Joins the rear right landing leg of a 62 kg drone to the underside of its tail deck.

- Datum: the point where the leg's axis meets the deck's underside.
- Leg: aluminium tube, 25 mm outside. Seen from the deck's normal, it slants 11.3° aft and 9.5° outward. Its end stops 14 mm from the datum.
- Deck: two M6 screws from below, both 2 mm inboard of the datum, one 25 mm forward and one 34 mm aft.
- A 5 x 32 mm spring pin crosses the leg 38 mm from the datum.
- An antenna foot, 20 mm across, stands 51 mm outboard and 6 mm forward.
- Load: 456 N upward in a hard landing. It acts at the skid, 61 mm aft and 71 mm outboard of the datum.
- Wet, with fertiliser.
- 20,000 a year.

The load puts 456 x 0.061 = 28 N m on the joint fore and aft, and 456 x 0.071 = 32 N m sideways. The two screws stand 59 mm apart fore and aft, which suits the first moment. They give no width, so the 6 mm flange swells to about 47 mm across at the leg and props itself against the deck there.

Two slants and a flat flange in one piece call for a casting, and the volume pays for the die. A380 is die-cast along the leg's axis, so socket and core draw straight.

The barrel tapers from 34 mm at the deck by 1° a side. Its bore is machined to 25.2 mm, which leaves 0.1 mm all round for adhesive. The tube enters 42 mm and stops on a shoulder, where the core narrows to 20 mm. The pin's hole is drilled through both walls and backs up the bond. Paint keeps fertiliser off the casting.

CAD program (FreeCAD, mm):

```python
"""Rear right leg socket."""

import math
import FreeCAD as App
import Part
from FreeCAD import Vector

MITRE_Y, MITRE_Z = 300, 575
RAIL_SLOPE, TAIL_TILT = 16, 10
RAIL_L = 496
BOX_H = 60
DECK_T = 3
KNEE_BOSSES = [(163, 17), (178, 34)]
DECK_Z = BOX_H / 2 + DECK_T
GLUE_GAP = 0.1
STOCK = 0.5  # on cast faces that are machined
HOOP_D = 25
HOOP_X = 238
HOOP_LEAN = 10
ARCH_Z, SKID_Z = 142.5, HOOP_D / 2
HOOP = [(339, 542), (545, SKID_Z), (360, SKID_Z), (230, ARCH_Z), (-75, ARCH_Z), (-205, SKID_Z), (-380, SKID_Z), (-224, 413)]
LEG_GAP, SOCKET_L, SOCKET_R, SOCKET_FLANGE_T, LEG_PIN_AT = 14, 56, 17, 6, 38
TAIL_SOCKET_BOLTS = [KNEE_BOSSES[0], (163, 76)]
CLEAR = {3: 3.4, 4: 4.5, 5: 5.5, 6: 6.6}
X, Y, Z = Vector(1, 0, 0), Vector(0, 1, 0), Vector(0, 0, 1)


def cos(degrees):
    return math.cos(math.radians(degrees))


def tan(degrees):
    return math.tan(math.radians(degrees))


RAILS = App.Placement(Vector(0, MITRE_Y, MITRE_Z), App.Rotation(X, RAIL_SLOPE))
TAIL = App.Placement(RAILS.multVec(Vector(0, -RAIL_L, 0)), App.Rotation(X, -TAIL_TILT) * App.Rotation(Z, 180))
LEG_BORE = HOOP_D + 2 * GLUE_GAP


def rounded(corners):
    """A closed wire through corners (point, radius), all of them rounded."""
    arcs = []
    for i, (p, r) in enumerate(corners):
        u = (corners[i - 1][0] - p).normalize()
        v = (corners[(i + 1) % len(corners)][0] - p).normalize()
        half = u.getAngle(v) / 2
        middle = (u + v).normalize()
        reach = r / math.tan(half)
        arcs.append((p + u * reach, p + middle * (r / math.sin(half) - r), p + v * reach))
    edges = []
    for i, arc in enumerate(arcs):
        edges.append(Part.Arc(*arc).toShape())
        edges.append(Part.LineSegment(arc[2], arcs[(i + 1) % len(arcs)][0]).toShape())
    return Part.Wire(edges)


def leg_frame():
    """At the rear end of the right hoop, z down along the leg."""
    end, near = [Vector(0, y, z / cos(HOOP_LEAN)) for y, z in (HOOP[-1], HOOP[-2])]
    down = (near - end).normalize()
    hoop = App.Placement(Vector(HOOP_X, 0, 0), App.Rotation(Y, -HOOP_LEAN))
    return hoop * App.Placement(end, App.Rotation(X, down.cross(X), down, "ZXY"))


# The deck's underside as the leg sees it, and the bolts on it
deck = leg_frame().inverse() * TAIL * App.Placement(Vector(0, 0, -DECK_Z), App.Rotation())
deck_up = deck.Rotation.multVec(Z)
bolts = [Vector(-x, y, 0) for x, y in TAIL_SOCKET_BOLTS]

middle = deck.inverse().multVec(Vector(0, 0, 0))
middle.z = 0
rise = SOCKET_FLANGE_T / -deck_up.z
a, b = bolts
along = (b - a).normalize()
across = Vector(-along.y, along.x, 0)


def flange(inset, lift):
    end, wide, waist = 10 - inset, 9 - inset, 25 - inset
    corners = [
        a - along * end - across * wide,
        middle - across * waist,
        b + along * end - across * wide,
        b + along * end + across * wide,
        middle + across * waist,
        a - along * end + across * wide,
    ]
    return rounded([(deck.multVec(c) + Vector(0, 0, lift), r - inset) for c, r in zip(corners, (7, 20, 7, 7, 20, 7))])


# Tapered socket, cut off at the deck
r, h = SOCKET_R + 0.25, SOCKET_L + LEG_GAP
socket = Part.makeCone(r, r - h * tan(1), h, Vector(0, 0, -LEG_GAP))
above = Part.makeBox(100, 100, 50, Vector(middle.x - 50, middle.y - 50, 0))
socket = socket.cut(above.transformed(deck.toMatrix()))

socket = socket.fuse(Part.makeLoft([flange(0, 0), flange(0.4, rise)], True)).removeSplitter()

# Cored hole through the flange
h = 2 * LEG_GAP + STOCK
socket = socket.cut(Part.makeCone(10, 10 - h * tan(2), h, Vector(0, 0, LEG_GAP + STOCK), Vector(0, 0, -1)))

# Bore for the leg, chamfered at the mouth
bore = Part.makePolygon([
    Vector(0, 0, LEG_GAP),
    Vector(LEG_BORE / 2, 0, LEG_GAP),
    Vector(LEG_BORE / 2, 0, SOCKET_L - 0.6),
    Vector(LEG_BORE / 2 + 0.6, 0, SOCKET_L),
    Vector(0, 0, SOCKET_L),
    Vector(0, 0, LEG_GAP),
])
socket = socket.cut(Part.Face(bore).revolve(Vector(0, 0, 0), Z, 360))

# Bolt holes and the cross hole for the leg's pin
for bolt in bolts:
    socket = socket.cut(Part.makeCylinder(CLEAR[6] / 2, SOCKET_FLANGE_T + 3, deck.multVec(bolt + Z), -deck_up))
socket = socket.cut(Part.makeCylinder(5 / 2, 2 * SOCKET_R + 3, Vector(SOCKET_R, 0, LEG_PIN_AT), Vector(-1, 0, 0)))

result = socket.removeSplitter()
Part.show(result)
```
